This left front hoof of a hand-posed toy horse must also pass for a fist when the toy stands upright, and hold a 40 g accessory by its 3.2 mm round peg. From the fetlock axis at the leg's inner face, the floor is 22.2 mm below, the lower leg's 13.5 mm eye starts 6.2 mm outward with its stop faces at 50 and 166 degrees (from rearward toward up), and a 4.6 mm pin capped at 11.4 mm ends in a 5.9 mm staked head with lugs, which must lock to the hoof. The hoof swings 102 degrees back and 8 forward of straight, is held by friction, gets knocked about on floors and shelves, and may be pulled sideways at the sole with 67 N; 150,000 are needed a year.

PVC takes knocks on the floor and grips a shelf, and injection moulding gives the fingers their grooves. The eye is 7 mm thick. The pin's head bears on a step inside it, notched for the lugs. The pull puts 67 x 22.2 / 6.65 + 67 = 291 N on about 10.7 mm² of that step, or 27 MPa, which a soft grade may not bear, so it has to be tested. A ring 0.2 mm high on the outer face is the brake. Stop faces at -52 and 174 degrees set the swing.

A solid fist would be thick and slow to cool, so the core hollows it from the palm, to 10 mm outward of the inner face. That also gives the fist its curled fingers.

The peg enters from the front. Its hole is 3.0 mm at the bottom and widens outward by 1 degree a side for its slide. It is only about 3 mm deep, since the palm lies behind it, so its hold needs a trial. With the peg's own 3.2 mm at the bottom it wouldn't grip the peg at all: at its mouth it would be 3.2 + 2 x 3 x tan 1° = 3.3 mm wide. At 3.0 mm, and so 3.1 mm at the mouth, it squeezes the peg by 0.1 to 0.2 mm. A second slide forms the flat sole with three grooves 0.7 mm deep.

The part in FreeCAD (millimetres):

```python
"""Front hoof left, drawn lying on its side. The origin is on the fetlock axis at the leg's inner face; x points rearward, y up and z outward."""

import math
import FreeCAD as App
import Part
from FreeCAD import Vector

DRAFT = 1
PLAY = 0.2  # between faces that pass each other
FIT = 0.15  # by which a hole is larger than its pin
LEAD = 0.3  # lead-in chamfers
SHOULDER = (-48, 106)
ARM_L = 54.5
FORE_CANNON_L = 32
ARM_POSE = -17.5
FORE_CANNON_POSE = 6


def polar(radius, angle, about=(0, 0)):
    return about[0] + radius * math.cos(math.radians(angle)), about[1] + radius * math.sin(math.radians(angle))


def below(pivot, length, pose):
    """The lower pivot of a hanging link."""
    return polar(length, 270 - pose, pivot)


KNEE = below(SHOULDER, ARM_L, ARM_POSE)
FRONT_FETLOCK = below(KNEE, FORE_CANNON_L, FORE_CANNON_POSE)
FRONT_HOOF_H = FRONT_FETLOCK[1]
SMALL_STEM = (4.6, 5.9, 1.7)
LUG_W, LUG_H = 1, 0.8
BRAKE_W = 1.7
LAP = 6
EYE_TOP = 11.4
EYE_D = 13.5
EYE_GAP = 0.45
HOOF_FACE = -1
EYE_ROOT_R, HEAD_LEDGE = 0.7, 2.6  # the radius where an eye leaves its link; the step on which a small pin's head bears
FRONT_PIN_TURN = 10
FRONT_HOOF_TOP = (-52, 174)
FRONT_HOOF_ROWS = [(-9.5, 2, 4.5, 2, 5.4, 2.6, 0), (-11.5, -2, 5, -2, 7, 2.6, 0), (-14.7, -8, 5, -8, 8.4, 3, 0),
                   (-18.3, -14, 4.2, -14, 9.2, 3.4, 0), (-20.2, -19, 3.4, -19, 9.3, 3.6, 0), (-19, -23, 1.8, -23, 8.2, 3.6, 0)]
PALM, PALM_FLOOR, PALM_DRAFT = [(-15.5, -18.5), (0, -18.5), (1.2, -8.7), (-10, -8.7)], 10, 3
PALM_CORNER_R = 2.5
KNUCKLE_GAPS, KNUCKLE_GAP_D, KNUCKLE_GAP_DEEP, FINGER_TIP_FLOOR = [-3, -7.5, -12], 2.4, 0.7, -2
SOLE_LEAN = 16
GUN_HOLE_D, GUN_HOLE_END = 3, (-15.3, -15)  # at its bottom the hole is 0.2 smaller than the peg, to grip it
FINGER_GAPS = [-8.8, -13.2, -17.6]
THUMB_MARKS = [(-13.7, -9.5), (-16.6, -14.5)]


def running_total(lengths):
    totals = [0]
    for length in lengths:
        totals.append(totals[-1] + length)
    return totals


def spline(knots, values):
    """A cubic spline as a function; each end is straight."""
    gaps = [b - a for a, b in zip(knots, knots[1:])]
    rates = [(b - a) / g for a, b, g in zip(values, values[1:], gaps)]
    rows = [(0, 1, 0, 0)]
    rows += [(g, 2 * (g + h), h, 6 * (q - p)) for g, h, p, q in zip(gaps, gaps[1:], rates, rates[1:])]
    rows += [(0, 1, 0, 0)]
    swept = [(0, 0)]
    for before, own, after, load in rows:
        pivot = own - before * swept[-1][0]
        swept.append((after / pivot, (load - before * swept[-1][1]) / pivot))
    bends = [0]
    for after, load in swept[:0:-1]:
        bends = [load - after * bends[0], *bends]

    def value(t):
        i = min(max(sum(knot <= t for knot in knots) - 1, 0), len(gaps) - 1)
        u = (t - knots[i]) / gaps[i]
        v = 1 - u
        return v * values[i] + u * values[i + 1] + ((v**3 - v) * bends[i] + (u**3 - u) * bends[i + 1]) * gaps[i] ** 2 / 6

    return value


def flowing(points, steps=12):
    """Points at even steps on a smooth line through the given ones."""
    knots = running_total(math.dist(a, b) for a, b in zip(points, points[1:]))
    x, y = (spline(knots, values) for values in zip(*points))
    return [(x(t), y(t)) for t in (knots[-1] * k / steps for k in range(steps + 1))]


def nearest(line, x, y):
    """How far a point is from a line of points, and how far along it (0 to 1)."""
    best = (math.inf, 0)
    for k, ((ax, ay), (bx, by)) in enumerate(zip(line, line[1:])):
        dx, dy = bx - ax, by - ay
        u = min(max(((x - ax) * dx + (y - ay) * dy) / (dx * dx + dy * dy), 0), 1)
        best = min(best, (math.hypot(x - ax - u * dx, y - ay - u * dy), (k + u) / (len(line) - 1)))
    return best


def within(line, margin, lift):
    xs, ys = zip(*line)
    x0, x1, y0, y1 = min(xs) - margin, max(xs) + margin, min(ys) - margin, max(ys) + margin
    return lambda x, y: lift(x, y) if x0 < x < x1 and y0 < y < y1 else 0


def ridge(width, height, *path, ends=(0.25, 0.25)):
    """Relief: a round ridge along a path, or a furrow if its height is negative. It runs out over these shares of its length."""
    line = flowing(path)

    def lift(x, y):
        off, along = nearest(line, x, y)
        run = min(1, (along + 0.02) / (ends[0] + 0.02), (1.02 - along) / (ends[1] + 0.02))
        return height * run * (2 - run) * max(0, 1 - (2 * off / width) ** 2) ** 2

    return within(line, width / 2, lift)


def sections(rows, step, count, relief, under):
    """The points of a skin, section by section. See skin()."""
    knots = running_total(math.hypot((math.dist(p[:2], q[:2]) + math.dist(p[2:4], q[2:4])) / 2, (q[4] - p[4]) / 2) for p, q in zip(rows, rows[1:]))
    columns = zip(*(((ax + bx) / 2, (ay + by) / 2, n, lean, (bx - ax) / 2, (by - ay) / 2, high) for ax, ay, bx, by, high, n, lean in rows))
    curves = [spline(knots, column) for column in columns]
    total = round(knots[-1] / step)
    past = count // 2
    turns = [math.pi * (k + 0.5) / count for k in range(-past, count + past)]

    def point(row, turn):
        x, y, n, lean, dx, dy, high = row
        s = -math.cos(turn)
        return x + dx * s, y + dy * s, math.copysign(high * math.sqrt(1 - abs(s) ** n) * (1 + lean * s), math.sin(turn))

    out = []
    for i in range(total + 1):
        t = knots[-1] * i / total
        row, ahead = ([c(u) for c in curves] for u in (t, t + 0.01))
        ring = []
        for turn in turns:
            p = point(row, turn)
            (ux, uy, uz), (vx, vy, vz) = ([b - a for a, b in zip(*pair)] for pair in ((p, point(ahead, turn)), (point(row, turn - 0.01), point(row, turn + 0.01))))
            normal = (uy * vz - uz * vy, uz * vx - ux * vz, ux * vy - uy * vx)
            lift = sum(form(*p[:2]) for form in (under if p[2] < 0 else relief)) / math.hypot(*normal)
            ring.append(tuple(a + lift * b for a, b in zip(p, normal)))
        out.append(ring)
    return out


def skin(rows, step, count, relief, under, at):
    """A smooth solid, lofted through rows (ax, ay, bx, by, high, n, lean): each is a rib from a to b across the side outline, b to the left of the run.
    high: how far it stands out of its plane z = at; n: 2 an ellipse, 6 nearly square; lean: fuller toward b. The first and last rows are level.
    relief lifts the upper side, under the lower side. step and count say how fine it is."""
    surface = Part.BSplineSurface()
    surface.interpolate([[Vector(x, y, z + at) for x, y, z in ring] for ring in sections(rows, step, count, relief, under)])
    side = surface.toShape()
    ends = [e for e in side.Edges if e.BoundBox.YLength < 0.01]
    rails = [e.Curve.toShape() for e in side.Edges if e.BoundBox.YLength >= 0.01]
    faces = [side, Part.makeRuledSurface(rails[0], rails[1])]
    for end in ends:
        closing = Part.makeLine(end.Vertexes[0].Point, end.Vertexes[-1].Point)
        faces.append(Part.Face(Part.Wire([end, closing])))
    return Part.Solid(Part.Shell(faces))


def funnel(d, start, end, flare=DRAFT):
    """A round feature of diameter d at its start, which widens toward its end."""
    length = abs(end - start)
    return Part.makeCone(d / 2, d / 2 + length * math.tan(math.radians(flare)), length, Vector(0, 0, start), Vector(0, 0, end - start))


def pocket(d, floor, mouth):
    """The room for the other link's eye, rounded where this link's eye leaves it."""
    room = funnel(d, floor, mouth)
    return room.makeFillet(EYE_ROOT_R, [e for e in room.Edges if abs(e.CenterOfMass.z - floor) < 0.01])


def brake_ring(d, face):
    """The low ring on which a leg's pivot bears and rubs."""
    ring = Part.makeCylinder(d / 2, PLAY, Vector(0, 0, face))
    return ring.cut(Part.makeCylinder(d / 2 - BRAKE_W, PLAY, Vector(0, 0, face)))


def stem_r(stem, depth):
    """A pin's radius that far under its cap."""
    return stem[0] / 2 - depth * math.tan(math.radians(DRAFT / 2))


def pin_hole(stem, cap, mouth, end):
    """A hole that narrows as the pin does whose cap lies at that height. It has a lead-in."""
    wide, narrow = (stem_r(stem, cap - z) + FIT / 2 for z in (mouth - LEAD, end))
    hole = Part.makeCone(narrow, wide, mouth - LEAD - end, Vector(0, 0, end))
    return hole.fuse(Part.makeCone(wide, wide + LEAD + PLAY, LEAD + PLAY, Vector(0, 0, mouth - LEAD)))


def lugs(stem, face, turn=0):
    """The four lugs of a staked head; on a core, the notches that they flow into."""
    length = stem[1] - 2 * LEAD
    bar = Part.makeBox(length, LUG_W, LUG_H, Vector(-length / 2, -LUG_W / 2, face))
    return [bar.rotated(Vector(0, 0, 0), Vector(0, 0, 1), way) for way in (turn, turn + 90)]


def shoulders(start, end, parting):
    """Cuts a link back between two directions from a pivot; the faces have draft both ways from the parting."""
    def fan(z):
        apex = polar(-abs(z - parting) * math.tan(math.radians(DRAFT)) / math.sin(math.radians(end - start) / 2), (start + end) / 2)
        points = [apex, *(polar(18, start + (end - start) * k / 4, apex) for k in range(5)), apex]
        return Part.makePolygon([Vector(x, y, z) for x, y in points])

    return Part.makeLoft([fan(parting + rising) for rising in (-15, 0, 15)], True, True)


def inner_eye(body, stops, face=0):
    """The eye in which a small pin is staked."""
    body = body.cut(shoulders(*stops, LAP))
    body = body.cut(pocket(EYE_D + 2 * EYE_GAP, LAP, LAP + 14))
    body = body.fuse(funnel(EYE_D, LAP, face, -DRAFT)).removeSplitter()
    body = body.cut(funnel(EYE_D + 0.4, face, -8, 15))
    body = body.fuse(brake_ring(EYE_D - PLAY, LAP)).removeSplitter()
    return body.cut(pin_hole(SMALL_STEM, EYE_TOP, LAP, HEAD_LEDGE))


def inner_eye_core(turn):
    """The recess for a small pin's head, with the notches that key it."""
    recess = funnel(SMALL_STEM[1] + FIT / 2, HEAD_LEDGE, HOOF_FACE - 0.5)
    return recess.multiFuse(lugs(SMALL_STEM, HEAD_LEDGE, turn))


def palm_outline(inset, z):
    """The palm's outline with round corners, drawn in by the inset."""
    corners = [Vector(x, y, z) for x, y in PALM]
    radius = PALM_CORNER_R - inset
    arcs = []
    for before, corner, after in zip(corners[-1:] + corners[:-1], corners, corners[1:] + corners[:1]):
        u, v = (before - corner).normalize(), (after - corner).normalize()
        half = u.getAngle(v) / 2
        middle = (u + v).normalize()
        centre = corner + middle * (PALM_CORNER_R / math.sin(half))
        start, end = (centre + (corner + way * (PALM_CORNER_R / math.tan(half)) - centre) * (radius / PALM_CORNER_R) for way in (u, v))
        arcs.append((start, centre - middle * radius, end))
    edges = []
    for arc, following in zip(arcs, arcs[1:] + arcs[:1]):
        edges += [Part.Arc(*arc).toShape(), Part.makeLine(arc[2], following[0])]
    return Part.Wire(edges)


def palm():
    """What the core forms of a fist: its hollow, and the gaps between the finger tips below it."""
    bottom = FINGER_TIP_FLOOR - KNUCKLE_GAP_D - 1
    inset = (PALM_FLOOR - bottom) * math.tan(math.radians(PALM_DRAFT))
    core = Part.makeLoft([palm_outline(0, bottom), palm_outline(inset, PALM_FLOOR)], True, True)
    core = core.makeFillet(1, [e for e in core.Edges if e.BoundBox.ZMin > PALM_FLOOR - 0.01])
    gaps = [Part.makeCylinder(KNUCKLE_GAP_D / 2, 12, Vector(x, -FRONT_HOOF_H - 6, FINGER_TIP_FLOOR - KNUCKLE_GAP_D / 2), Vector(0, 1, 0))
            for x in KNUCKLE_GAPS]
    return core.multiFuse(gaps)


def under_sole(height):
    """The slide that forms a flat sole from below."""
    return Part.makeBox(80, 20, 28, Vector(-50, -height - 20, LAP - 14))


def front_sole():
    gaps = [Part.makeCylinder(KNUCKLE_GAP_D / 2, 28, Vector(x, KNUCKLE_GAP_DEEP - KNUCKLE_GAP_D / 2 - FRONT_HOOF_H, LAP - 14))
            for x in KNUCKLE_GAPS]
    return under_sole(FRONT_HOOF_H).multiFuse(gaps)


def gun_hole():
    """The hole in a fist for the peg of the gun, square to the way the sole's slide draws."""
    return Part.makeCone(GUN_HOLE_D / 2, GUN_HOLE_D / 2 + 24 * math.tan(math.radians(DRAFT)), 24,
                         Vector(*GUN_HOLE_END, LAP), Vector(*polar(1, 180 - SOLE_LEAN), 0))


def front_hoof():
    """The outside of the hoof, whose sole is still to be cut."""
    cuff = ridge(2.2, -0.8, (-14, -1.5), (-11, -4.5), (-8, -7), ends=(0, 0.3))
    fingers = [ridge(2.6, -1.1, (-18 - k * 1.2, y + 0.6), (-8, y), (7, y - 0.6), ends=(0.25, 0)) for k, y in enumerate(FINGER_GAPS)]
    thumb = [ridge(1.8, -0.6, (x - 1.5, y + 0.3), (x + 1.5, y)) for x, y in THUMB_MARKS]
    knuckles = [ridge(2.6, -1.1, (-1, y - 0.3), (7, y - 0.6), ends=(0.6, 0)) for y in FINGER_GAPS]
    body = skin(FRONT_HOOF_ROWS, 0.5, 36, [cuff, *fingers], [cuff, *thumb, *knuckles], LAP)
    return inner_eye(body, FRONT_HOOF_TOP, HOOF_FACE)


result = front_hoof()
for inside in (inner_eye_core(FRONT_PIN_TURN), palm(), front_sole(), gun_hole()):
    result = result.cut(inside)
result = result.removeSplitter()
Part.show(result)
```
